The left foot of our walking robot rolls about a lengthwise axis. A servo holds it at the heel; at the toe it needs a plain bearing support, which is this part.

Datum: the roll axis and the ankle's flat front face. A 4 mm shoulder screw sticks out of that face on the axis. It takes a bought flanged bush, 5.5 mm outside, flange 9.5 x 0.75, which presses into your part with the flange towards the ankle; leave 0.5 mm of play there. The foot plate's top is 32.5 mm below the axis. Four M2 screws come up through it at x ±9, 5.75 and 15.25 mm behind the front face.

Allow for the full 20 N weight on it, and for 20 N along the axis when a toe is stubbed. It should feel stiff. We need 300 a year.

An upright with an eye and a foot turned back under the ankle does the job, folded from 1.5 mm aluminium 5052-H32. The outline is laser-cut, and the bush presses into a 5.5 mm hole with about 3 mm of sheet left round it.

The stubbed toe decides the strength. 20 N at a lever of 31.8 mm gives 636 N mm. At the first pair of screws the foot is 26 mm wide less two 2.4 mm holes, which makes 80 MPa, or about 100 with the robot's weight on top, against a yield of about 190.

Strength is therefore fine, but a flat upright would still spring. I keep it 28 mm wide between its bends and fold a wing forward at each side by 80 degrees. The wings cover the lowest 12.5 mm, where the upright bends most, and stop 0.5 mm above the foot's bend so the two folds don't run into each other. Above them the sides slope in to the eye.

The model, in FreeCAD:

```python
"""Left toe lug, stiffened by two wings. The origin lies on the roll axis in the lug's front face, 2.75 mm in front of the ankle's; forward is -y."""

import math

import FreeCAD as App
import Part
from FreeCAD import Vector

HIP_Z = 228.54
T = 1.5
R = 1.5  # inside its bends
SETBACK = T + R  # outer face to the start of a square bend
M2_HOLE = 2.4
HIP_DROP = 53
THIGH = 62
SHIN = 77
PITCH_Z = HIP_Z - HIP_DROP
KNEE_Z = PITCH_Z - THIGH
ANKLE_Z = KNEE_Z - SHIN
BUSH_D = 5.5
LUG_X = 14
LUG_FOOT = 13
LUG_WING = 80
WING_TOP = -16.5
WING_L = 4.5
LUG_DEPTH, LUG_SCREWS = 22, [(x, y) for x in (-9, 9) for y in (8.5, 18)]
PAD_T = 0.5
SOLE_T = 2
FOOT_TOP = PAD_T + SOLE_T + T
SIDES = (1, -1)


def outline(*corners):
    """A face in XY through corners (u, v) or (u, v, radius)."""
    points = [Vector(c[0], c[1], 0) for c in corners]
    turns = []
    for i, c in enumerate(corners):
        p = points[i]
        if len(c) == 2:
            turns.append([p])
            continue
        a = (points[i - 1] - p).normalize()
        b = (points[(i + 1) % len(points)] - p).normalize()
        half = a.getAngle(b) / 2
        reach = c[2] / math.tan(half)
        middle = (a + b).normalize() * (c[2] / math.sin(half) - c[2])
        turns.append([p + a * reach, p + middle, p + b * reach])
    edges = []
    for i, turn in enumerate(turns):
        edges.append(Part.LineSegment(turns[i - 1][-1], turn[0]).toShape())
        if len(turn) == 3:
            edges.append(Part.Arc(*turn).toShape())
    return Part.Face(Part.Wire(edges))


def symmetric(*half):
    """An outline from the corners of its half at +u."""
    return outline(*half, *[(-c[0], *c[1:]) for c in reversed(half)])


def holes(d, *places):
    """Cutters through a sheet that lies on XY."""
    return [Part.makeCylinder(d / 2, T + 2, Vector(x, y, -1)) for x, y in places]


def fold(wall, at, toward, width, angle=90, t=T):
    """A bend of one thickness's radius on the sheet on the placement wall, at the edge whose middle is at; a positive angle folds to the wall's +z.
    Gives the bend and the placement of the next wall: u along the bend, v away from its end."""
    turn = math.degrees(math.atan2(toward[1], toward[0])) - 90
    root = wall * App.Placement(Vector(at[0], at[1], 0), App.Rotation(Vector(0, 0, 1), turn))
    centre = Vector(0, 0, 2 * t if angle > 0 else -t)
    axis = Vector(1 if angle > 0 else -1, 0, 0)
    w = width / 2
    section = Part.Face(Part.makePolygon([
        Vector(-w, 0, 0), Vector(-w, 0, t), Vector(w, 0, t), Vector(w, 0, 0), Vector(-w, 0, 0),
    ]))
    bend = section.revolve(centre, axis, abs(angle))
    bend.Placement = root
    return bend, root * App.Placement(Vector(0, 0, 0), App.Rotation(axis, abs(angle)), centre)


def flange(width, length, corner=2):
    """A plain flange, to be put on the placement that fold gives."""
    return symmetric((width / 2, 0), (width / 2, length, corner)).extrude(Vector(0, 0, T))


# a lug's outer face, about the ankle roll axis: u is -x, v is z and its normal is y
LUG_WALL = App.Placement(Vector(0, 0, 0), App.Rotation(Vector(0, 1, 1), 180))
LUG_ROOT = FOOT_TOP + SETBACK - ANKLE_Z
LUG_NOSE = 9.5  # where the toe lug's slopes meet over its eye


def lug_foot():
    bend, plane = fold(LUG_WALL, (0, LUG_ROOT), (0, -1), 2 * LUG_FOOT)
    foot = flange(2 * LUG_FOOT, LUG_DEPTH - SETBACK, 3)
    foot = foot.cut(holes(M2_HOLE, *[(x, y - SETBACK) for x, y in LUG_SCREWS]))
    foot.Placement = plane
    return [bend, foot]


height = WING_TOP - LUG_ROOT - 0.5
lug = outline((-LUG_X, LUG_ROOT), (LUG_X, LUG_ROOT), (LUG_X, -8, 4), (0, LUG_NOSE, 6), (-LUG_X, -8, 4))
lug = lug.extrude(Vector(0, 0, T)).cut(holes(BUSH_D, (0, 0)))
lug.Placement = LUG_WALL
parts = lug_foot()
for s in SIDES:
    bend, plane = fold(LUG_WALL, (s * LUG_X, WING_TOP - height / 2), (s, 0), height, -LUG_WING)
    wing = flange(height, WING_L)
    wing.Placement = plane
    parts += [bend, wing]

result = lug.multiFuse(parts).removeSplitter()
Part.show(result)
```
